Twelve 1 mm balls in a miniature guide need keeping apart, 400 sets a year. Datum: midway between the two rows at ball-centre height, X along travel, Z up, mm. The rows are at Y ±2, six balls each. Between them runs a slider 3.6 wide with its underside at Z −0.75; outside them is a channel 4.4 wide with its floor at Z −1.25. The moving table passes at Z 1.0. Both tracks are 13.3 long. The slider travels 5 each way, and the cage should go half as far. Because cages creep, two 0.8 pins are provided at X 0 in mid-travel: one fixed in the channel at Y −0.5, one moving with the slider at Y 0.5. Both pass through Z −1.15 to −0.85. No ball may ever leave a track. The balls are greased and assembled by hand.

Only 0.4 mm is free between slider and channel, so the cage is a U of phosphor bronze with 0.25 mm walls, running 0.075 mm clear on both sides. Walls that thin would bend under a drill. The ball pockets are therefore drilled while the blank is solid, and the U is wire-cut afterwards.

Pockets are 1.05 mm at 1.4 mm pitch, which leaves 0.35 mm between them. They break out through the top edge, but the opening is only 0.68 mm wide, so a ball can't rise out.

The floor has a window 6.1 mm long for the pins: 5 mm of relative motion, the 0.8 mm pin and 0.3 mm of play. If the cage creeps more than 0.15 mm, a pin pushes it back. The outer ball then reaches 3.5 + 2.5 + 0.15 = 6.15 mm, inside the track's end at 6.65. The window is 2.1 mm wide, so both pins pass with 0.15 mm to spare. A length of 9 mm leaves 1.45 mm of floor at each end.

The part in FreeCAD (millimetres):

```python
"""Cage. X and Y are the brief's, but Z = 0 lies 4.5 below the ball centres."""

import FreeCAD as App
import Part
from FreeCAD import Vector

TRAVEL = 10
BALL_PITCH = 1.4
BALLS_A_ROW = 6
BALL_Y = 2
BALL_Z = 4.5
BALL_X = [(k - (BALLS_A_ROW - 1) / 2) * BALL_PITCH for k in range(BALLS_A_ROW)]
CAGE_L, CAGE_T, CAGE_R, CAGE_FOOT, CAGE_TOP, CAGE_POCKET_D = 9, 0.25, 0.15, 3.4, 4.9, 1.05
PIN_D = 0.8
PIN_Y = 0.5
PIN_PLAY = 0.3
CAGE_WINDOW = (TRAVEL / 2 + PIN_D + PIN_PLAY, 2 * PIN_Y + PIN_D + PIN_PLAY, PIN_D / 2)


def mirrored(half):
    """Both halves of a symmetric outline of corners (y, z, radius)."""
    return half + [(-y, z, r) for y, z, r in reversed(half)]


def stirrup(gap, tips, back, wall, radius):
    """A U of even wall, with its tips and its back at these heights."""
    inner, floor = gap / 2, back + (wall if tips > back else -wall)
    return mirrored([(inner + wall, back, radius + wall), (inner + wall, tips, 0), (inner, tips, 0), (inner, floor, radius)])


CAGE_SECTION = stirrup(2 * BALL_Y - CAGE_T, CAGE_TOP, CAGE_FOOT, CAGE_T, CAGE_R)

points = [Vector(-CAGE_L / 2, y, z) for y, z, _ in CAGE_SECTION]
cage = Part.Face(Part.makePolygon(points + points[:1])).extrude(Vector(CAGE_L, 0, 0))
for y, z, radius in CAGE_SECTION:
    if radius:
        middle = Vector(0, y, z)
        cage = cage.makeFillet(radius, [e for e in cage.Edges if e.CenterOfMass.distanceToPoint(middle) < 1e-6])

# a pin of the rail and one of the slider run in this window, so that no ball can creep off either track
length, width, radius = CAGE_WINDOW
window = Part.makeBox(length, width, CAGE_TOP, Vector(-length / 2, -width / 2, 0))
window = window.makeFillet(radius, [e for e in window.Edges if e.BoundBox.ZLength > CAGE_TOP / 2])
cage = cage.cut(window)

# the pockets are open at the top, and the seams of their cylinders are turned up there
pockets = []
for x in BALL_X:
    start = Vector(x, -BALL_Y - CAGE_T, BALL_Z)
    pocket = Part.makeCylinder(CAGE_POCKET_D / 2, 2 * (BALL_Y + CAGE_T), start, Vector(0, 1, 0))
    pocket.rotate(start, Vector(0, 1, 0), -90)
    pockets.append(pocket)
cage = cage.cut(pockets)

result = cage
Part.show(result)
```
